- Two tray rods hold a 24.5 kg aircraft battery down by this piece, which lies across its cover.
- Datum: centre of the cover's top; x across, front is -y.
- Cover: stainless 304, 1.2 mm, flat to x = ±97.5, then rounded down to its sides at x = ±100.5.
- Rods: 8 mm in diameter, upright at x = ±111.75, y = 0, with wing nuts above. The left rod swings in from the rear, the right one from the front.
- Pull of each rod: 360 N at 3 g upward, without damage; 1,080 N at 9 g, once.
- Free room: x = ±137, y = ±54, and 26 mm above the cover.
- Damp, with some caustic mist.
- Quantity: 2,000 a year.

The ends are short cantilevers. Each rod pulls 14.25 mm outside the flat of the cover, so 1,080 N bends the bar there with 15,400 N mm. A section of 22.2 x 3 mm then sees about 460 MPa, and about 155 MPa at 3 g.

Annealed 304 would bear the smaller load but yield at the larger one, and would have to be over 4 mm thick. I use cold-rolled 301, which has the strength at 3 mm and still spot-welds to the cover. A flat outline needs only laser cutting and tumbling.

The slots are 9.5 mm wide, for 1.5 mm of play on the rods. Each ends in a half circle centred on the bar's middle line, so the rod pulls there. The left slot opens rearward and the right one forward. At least 5 mm of metal stands outside each slot, for the nut to bear on. The neck at each slot's closed end is only 6.35 mm wide, and has to be tested at 9 g. The ends are slightly crowned, which makes the bar 248.5 mm long.

CAD program (FreeCAD, mm):

```python
"""Hold-down bar."""

import FreeCAD as App
import Part
from FreeCAD import Vector

BAR_W, BAR_T, BAR_L, BAR_CROWN, ROD_PITCH, ROD_SLOT = 22.2, 3, 243.5, 2.5, 223.5, 9.5

x, y = BAR_L / 2, BAR_W / 2

outline = Part.Wire([
    Part.LineSegment(Vector(-x, y, 0), Vector(x, y, 0)).toShape(),
    Part.Arc(Vector(x, y, 0), Vector(x + BAR_CROWN, 0, 0), Vector(x, -y, 0)).toShape(),
    Part.LineSegment(Vector(x, -y, 0), Vector(-x, -y, 0)).toShape(),
    Part.Arc(Vector(-x, -y, 0), Vector(-x - BAR_CROWN, 0, 0), Vector(-x, y, 0)).toShape(),
])
bar = Part.Face(outline).extrude(Vector(0, 0, BAR_T))

# Rod slot, round at the bar's centreline and open through its edge
rod_x, r = ROD_PITCH / 2, ROD_SLOT / 2
p1 = Vector(rod_x + r, 0, 0)
p2 = Vector(rod_x - r, 0, 0)
p3 = Vector(rod_x - r, -BAR_W, 0)
p4 = Vector(rod_x + r, -BAR_W, 0)
slot_outline = Part.Wire([
    Part.Arc(p1, Vector(rod_x, r, 0), p2).toShape(),
    Part.LineSegment(p2, p3).toShape(),
    Part.LineSegment(p3, p4).toShape(),
    Part.LineSegment(p4, p1).toShape(),
])
slot = Part.Face(slot_outline).extrude(Vector(0, 0, BAR_T))

# The other slot opens through the opposite edge
result = bar.cut(slot).cut(slot.rotated(Vector(0, 0, 0), Vector(0, 0, 1), 180))
Part.show(result)
```
